- The ring by which a wearer, with one perhaps wet hand, turns the wrist lock of an arm prosthesis through 45°.
- Datum: x along the arm's axis toward the elbow, zero at the back of the hand's base.
- It sits on a steel lock ring, 48 outside, and must turn with it.
- Six M4 set screws in that ring, at x 12.2, stand out to radius 25.2. They lie 15° either side of three lines 120° apart, the first pointing to the palm side. The two on the palm side go in last, from outside.
- Free length: x −0.3 to 19.9, where a press key begins. Outside diameter up to 56: the hand that grips the ring must also sink the key, whose top then stands at radius 28.
- The key's sprung foot pushes outward at radius 24, between x 18.7 and 19.9, and must be kept in.
- It goes on from the hand's side. 200 needed yearly.

A wet hand needs ribs along the arm, so I cut 24 grooves, 1.7 deep, into a ring of 55 outside. At 15° pitch every set screw lies under a rib, where the wall is thickest. A shallow waist, 1 deep, runs round the middle, and the end edges are rounded to 1.2.

The bore is 48.2 for the 48 mm lock ring. Four keyways, 4.2 wide and open toward the elbow, slide over the screws that are already in. The other two screws pass through rounded windows on the palm side. They stop the collar from sliding off, and taking them out frees it. All six turn it with the ring.

It runs from x 1.4 to 19.8, so its rear rim covers the foot of the key and keeps it in. Sintered PA12, with the bore upright, gives ribs, windows and keyways in one step, without a mould for 200.

CAD program (CadQuery, mm):

```python
"""Collar. Ribs along the arm, waisted in the middle. It slides off once the lock ring's two screws on the palm side are out."""

import math
import cadquery as cq

LUGS = 3
COLLAR_X = (1.4, 19.8)
COLLAR_D = 55
COLLAR_RIBS = 24
LOCK_RING_D = 48
GROOVE_X = 12.2
GROOVE_D = 40
SET_SCREW = (4, 5)
SET_SCREW_SPREAD = 15


def screw_plane(angle):
    """The plane at the foot of a set screw, facing outwards, with its x along the arm."""
    y, z = math.cos(math.radians(angle)), math.sin(math.radians(angle))
    r = GROOVE_D / 2 + 0.2
    return cq.Plane(origin=(GROOVE_X, r * y, r * z), xDir=(1, 0, 0), normal=(0, y, z))


GROOVE_SCREWS = [screw_plane(k * 360 / LUGS + side * SET_SCREW_SPREAD) for k in range(LUGS) for side in (1, -1)]

front, back = COLLAR_X
middle, half = (front + back) / 2, SET_SCREW[0] / 2 + 0.1

collar = (
    cq.Workplane("YZ", origin=(front, 0, 0))
    .circle(COLLAR_D / 2)
    .extrude(back - front)
    .edges("%CIRCLE")
    .fillet(1.2)
)

screw_hole = cq.Sketch().rect(2 * half, 2 * half).vertices().fillet(1.5)
for at in GROOVE_SCREWS[:2]:
    collar = collar.cut(cq.Workplane(at).placeSketch(screw_hole).extrude(10))

waist = (
    cq.Workplane("XY")
    .polyline([
        (middle - 2, COLLAR_D / 2 - 1),
        (middle - 4.5, COLLAR_D / 2 + 0.5),
        (middle + 4.5, COLLAR_D / 2 + 0.5),
        (middle + 2, COLLAR_D / 2 - 1),
    ])
    .close()
    .revolve(360, (0, 0, 0), (1, 0, 0))
)
collar = collar.cut(waist)

# the gap between two ribs: 4.6 wide at the rim, 1.7 deep, 45 degree sides running on past the rim
gap = (
    cq.Workplane("YZ", origin=(front, 0, 0))
    .polyline([
        (COLLAR_D / 2 - 1.7, -4.6 / 2 + 1.7),
        (COLLAR_D / 2 + 1, -4.6 / 2 - 1),
        (COLLAR_D / 2 + 1, 4.6 / 2 + 1),
        (COLLAR_D / 2 - 1.7, 4.6 / 2 - 1.7),
    ])
    .close()
    .extrude(back - front)
)
for k in range(COLLAR_RIBS):
    collar = collar.cut(gap.rotate((0, 0, 0), (1, 0, 0), (k + 0.5) * 360 / COLLAR_RIBS))

bore = cq.Workplane("YZ", origin=(front, 0, 0)).circle((LOCK_RING_D + 0.2) / 2).extrude(back - front)
collar = collar.cut(bore)

for at in GROOVE_SCREWS[2:]:  # keyways for the other four
    keyway = cq.Workplane(at).center((10 - half) / 2, 0).rect(10 + half, 2 * half).extrude(SET_SCREW[1] + 0.1)
    collar = collar.cut(keyway)

result = collar
```
